- Inner wall of a two-speed drive gearbox; it carries both motors. Datum: the axle's axis, x fore and aft, y up.
- Flanged bearings, pressed in from the gear side with 5.5 mm in the seat: 28 mm at (0, 0), 22 mm at (0, 52.5).
- Motors on the other side at (±39.7, 57.5): 1.3 kg each, 19 mm pilot, M5 screws 25.4 mm above and below.
- Standoffs of 10 mm to the second plate, with M5 screws, at (±62, 0) and (±66, 29). They must align the plates.
- Shift cylinder's M5 standoffs: (±26, 0).
- Gears: 44 mm radius on the axle, 34 mm on the upper shaft.
- The floor pan lies at y -22, with an opening 100 mm wide.
- Gear force up to 2.4 kN with a jammed wheel.
- 4 a year.

Everything here depends on hole positions, so I take flat 6061 plate: a laser-cut blank whose bearing and pilot seats are then bored. Both shafts and both motors locate in this one piece, which fixes the gear centres.

At 6 mm the plate holds the whole 5.5 mm of each bearing below its flange. The worst gear force presses the smaller seat, of which 5 mm bears below the lead-in, with 2,400/(22 x 5) = 22 MPa. Each seat has a 0.5 mm lead-in on the gear side, where the bearing enters.

Counterbores of 10.05 mm, 1.5 mm deep, take the standoffs' ends and line up the second plate without dowels.

The outline is 150 mm wide. A round belly of 50 mm radius covers the large gear and narrows to about 90 mm where it enters the pan's opening. Windows between the seats save weight and leave about 6 mm of metal round the axle's bearing.

The part in FreeCAD (millimetres):

```python
"""Motor plate."""

import math
import FreeCAD as App
import Part
from FreeCAD import Vector

SIDES = -1, 1
PLATE = 6
LEAD_IN = 0.5
HEX_ROUND = 15
JOURNAL = 8
PRESS = 0.01
CLEAR = {3: 3.4, 4: 4.5, 5: 5.5, 6: 6.6}
BIG_BEARING = (HEX_ROUND, 28, 7, 30.5, 19.2)  # F6902
SMALL_BEARING = (JOURNAL, 22, 7, 25, 12.5)  # F608
BIG_SEAT = BIG_BEARING[1] - PRESS
SMALL_SEAT = SMALL_BEARING[1] - PRESS
MODULE = 1.25
MOTOR_TEETH = 11
CLUSTER_TEETH = 53
LOW_TEETH = (15, 69)
CLUSTER_H, MOTOR_H = MODULE * sum(LOW_TEETH) / 2, 57.5
MOTOR_X = math.sqrt((MODULE * (MOTOR_TEETH + CLUSTER_TEETH) / 2) ** 2 - (MOTOR_H - CLUSTER_H) ** 2)
CASE_W, CASE_H, CASE_CROWN, CASE_BELLY, CASE_SKIRT, CASE_R = 150, 107, 40, 50, -14, 10
CASE_BOLTS = ((62, 0), (66, 29))  # lower and upper pair of standoffs
STANDOFF = 10
STANDOFF_SEAT, STANDOFF_SUNK = STANDOFF + 0.05, 1.5  # the standoffs' ends locate the two plates
CIM_PILOT = 19
CIM_BOLTS = 50.8
MOUNT_BOLT = 26
CIM_SEAT = CIM_PILOT + 0.05


def polar(radius, angle):
    return Vector(radius * math.cos(math.radians(angle)), radius * math.sin(math.radians(angle)), 0)


def belt_outline(circles):
    """The outline that a string takes round (x, y, radius) circles, listed anticlockwise. A negative radius makes a hollow."""
    normals = []
    for (ax, ay, ar), (bx, by, br) in zip(circles, circles[1:] + circles[:1]):
        normals.append(math.degrees(math.atan2(by - ay, bx - ax) - math.acos((ar - br) / math.hypot(bx - ax, by - ay))))
    edges = []
    for k, (x, y, r) in enumerate(circles):
        nx, ny, nr = circles[(k + 1) % len(circles)]
        sweep = (normals[k] - normals[k - 1]) % math.copysign(360, r)
        centre = Vector(x, y, 0)
        start = centre + polar(r, normals[k - 1])
        middle = centre + polar(r, normals[k - 1] + sweep / 2)
        end = centre + polar(r, normals[k])
        edges.append(Part.Arc(start, middle, end).toShape())
        edges.append(Part.LineSegment(end, Vector(nx, ny, 0) + polar(nr, normals[k])).toShape())
    return Part.Face(Part.Wire(edges))


def arc_slot(radius, start, sweep, width):
    """A round-ended slot along an arc about the origin."""
    r, end, middle = width / 2, start + sweep, start + sweep / 2
    inner, outer = radius - r, radius + r
    arcs = [
        (polar(outer, start), polar(outer, middle), polar(outer, end)),
        (polar(outer, end), polar(radius, end) + polar(r, end + 90), polar(inner, end)),
        (polar(inner, end), polar(inner, middle), polar(inner, start)),
        (polar(inner, start), polar(radius, start) + polar(r, start - 90), polar(outer, start)),
    ]
    return Part.Face(Part.Wire([Part.Arc(*points).toShape() for points in arcs]))


def led_in_bore(diameter, depth):
    """A through bore down from z = 0, with a lead-in at its mouth."""
    r = diameter / 2
    bore = Part.makeCylinder(r, depth - LEAD_IN, Vector(0, 0, -depth))
    return bore.fuse(Part.makeCone(r, r + LEAD_IN, LEAD_IN, Vector(0, 0, -LEAD_IN)))


CASE_HOLES = [(way * x, y) for x, y in CASE_BOLTS for way in SIDES]
MOTOR_SPOTS = [(way * MOTOR_X, MOTOR_H) for way in SIDES]
MOTOR_BOLTS = [(x, y + way * CIM_BOLTS / 2) for x, y in MOTOR_SPOTS for way in SIDES]
MOUNT_BOLTS = [(way * MOUNT_BOLT, 0) for way in SIDES]


def case_blank():
    side, shoulder, skirt = CASE_W / 2 - CASE_R, CASE_W / 2 - MOTOR_X, CASE_SKIRT + CASE_R
    outline = belt_outline([(side, skirt, CASE_R), (MOTOR_X, MOTOR_H, shoulder), (0, CASE_H - CASE_CROWN, CASE_CROWN), (-MOTOR_X, MOTOR_H, shoulder), (-side, skirt, CASE_R)])
    blank = outline.extrude(Vector(0, 0, PLATE))
    blank = blank.fuse(Part.makeCylinder(CASE_BELLY, PLATE)).removeSplitter()
    # the upright edges where the belly meets the skirt
    corners = []
    for edge in blank.Edges:
        c = edge.CenterOfMass
        if abs(c.z - PLATE / 2) < 0.001 and abs(c.y - CASE_SKIRT) < 0.001 and abs(c.x) < CASE_BELLY:
            corners.append(edge)
    return blank.makeFillet(PLATE, corners)


windows = [
    arc_slot(31, 215, 110, 22),
    belt_outline([(-10, 82, 10), (10, 82, 10), (10, 88, 10), (-10, 88, 10)]),
    belt_outline([(-22, 27, 6), (22, 27, 6)]),
]
cuts = [window.extrude(Vector(0, 0, PLATE)) for window in windows]
for x, y in [(-43, 9), (43, 9)]:
    cuts.append(Part.makeCylinder(11, PLATE, Vector(x, y, 0)))
for x, y in MOTOR_BOLTS + MOUNT_BOLTS + CASE_HOLES:
    cuts.append(Part.makeCylinder(CLEAR[5] / 2, PLATE, Vector(x, y, 0)))
for x, y in CASE_HOLES:
    cuts.append(Part.makeCylinder(STANDOFF_SEAT / 2, STANDOFF_SUNK, Vector(x, y, PLATE - STANDOFF_SUNK)))
for spots, seat in (([(0, 0)], BIG_SEAT), ([(0, CLUSTER_H)], SMALL_SEAT), (MOTOR_SPOTS, CIM_SEAT)):
    for x, y in spots:
        cuts.append(led_in_bore(seat, PLATE).translated(Vector(x, y, PLATE)))

plate = case_blank()
for tool in cuts:
    plate = plate.cut(tool)

result = plate.removeSplitter()
Part.show(result)
```
